- Covers a chain drive on the side of a conveyor that people walk past. Fingers must not get in, and removal must need a tool.
- Datum: the upper shaft's axis and the face of the flat plate behind the chain. The plate reaches 47 mm above and in front of the axis, 133 behind and 333 below.
- The lower shaft is 45 behind and 256 below, and moves 6 up or down to tighten the chain.
- The chain sweeps a 36.4 mm radius round each shaft. Its pins reach 30.5 mm from the plate.
- Two standoffs, 35 mm long with M5 threads in their ends, stand on the plate 143 below the axis, one 36 in front and one 122 behind.
- Nothing, screw heads included, may be more than 50 mm from the plate.
- The chain is oiled regularly, so the guard comes off often.
- The hall is dry and dusty. No press tools for sheet metal; 200 a year.

With no press tool allowed, the guard is a box of 1.5 mm DC01 sheet, laser-cut and folded with four straight bends, then powder coated against rust.

Its outline is the plate's, 180 x 380 mm, which leaves 9 mm between the chain and the walls above and in front. It is 36.5 mm deep: the standoffs' 35 plus the sheet. Retaining washers 1 mm thick lie between the standoffs and the face, so the chain's pins clear the face by 5.5 mm. The walls end 1 mm off the plate, too little for a finger.

The two long walls run the full height and close over the ends of the short ones with 0.2 mm between them. The corners need no welding, and the four walls stiffen the large face.

Two 5.5 mm holes, 158 mm apart at mid-height, match the standoffs, which stand clear of the chain on either side. Two M5 screws are all that a fitter undoes to oil the chain. Their 2.75 mm heads bring the total to 40.3 mm from the plate.

The plain holes alone would let these screws drop out once they are undone. European machinery law asks that they stay on a guard that comes off for routine work, and a lost screw leaves the chain poorly covered. So each screw has a nylon retaining washer for M5, 1 mm thick, behind the sheet. It grips the thread and is too wide for the 5.5 mm hole. Screws 8 mm long still reach 5.5 mm into the standoffs.

CAD program (build123d, mm):

```python
"""Chain guard. A folded box, open toward +z; the long flanges close over the short ones.

The origin is the middle of the outer face: 43 behind the upper shaft's axis, 143 below it and, with 1 mm retaining washers on the standoffs, 37.5 from the plate.
x points to the front, y down and z toward the plate.
"""

from build123d import *

CLEAR = {4: 4.5, 5: 5.5, 6: 6.6, 8: 9}
GUARD_L, GUARD_H, GUARD_SCREWS = 180, 380, 158
SPACER_L = 35
SHEET, BEND_R, CORNER_GAP = 1.5, 1.5, 0.2
GUARD_DEPTH = SPACER_L + SHEET


def outline(points):
    with BuildSketch(mode=Mode.PRIVATE) as sketch:
        with BuildLine():
            Polyline(*points, close=True)
        make_face()
    return sketch.sketch


def folded(points):
    """Section of sheet with square folds: the points follow its outside, anticlockwise."""
    outside = [Vector(p) for p in points]
    inward = [(b - a).normalized().rotate(Axis.Z, 90) * SHEET for a, b in zip(outside, outside[1:])]
    inside = [p + before + after for p, before, after in zip(outside, [Vector(), *inward], [*inward, Vector()])]
    with BuildSketch(mode=Mode.PRIVATE) as section:
        add(outline(outside + inside[::-1]))
        for corners, radius in ((outside, BEND_R + SHEET), (inside, BEND_R)):
            fillet([section.vertices().sort_by_distance(corner)[0] for corner in corners[1:-1]], radius)
    return section.sketch


bend = BEND_R + SHEET
with BuildPart() as guard:
    for plane, span, flat, full in ((Plane.XZ, GUARD_L, GUARD_H - 2 * bend, GUARD_H), (Plane.YZ, GUARD_H, GUARD_L - 2 * bend, GUARD_L - 2 * (SHEET + CORNER_GAP))):
        extrude(plane * folded([(-span / 2, GUARD_DEPTH), (-span / 2, 0), (span / 2, 0), (span / 2, GUARD_DEPTH)]), flat / 2, both=True)
        with BuildSketch(plane):
            with Locations(*[(end * (span - SHEET) / 2, GUARD_DEPTH) for end in (1, -1)]):
                Rectangle(SHEET, GUARD_DEPTH - bend - SHEET / 2, align=(Align.CENTER, Align.MAX))
        extrude(amount=full / 2, both=True)
    with GridLocations(GUARD_SCREWS, 0, 2, 1):
        Hole(CLEAR[5] / 2)

result = guard.part
```
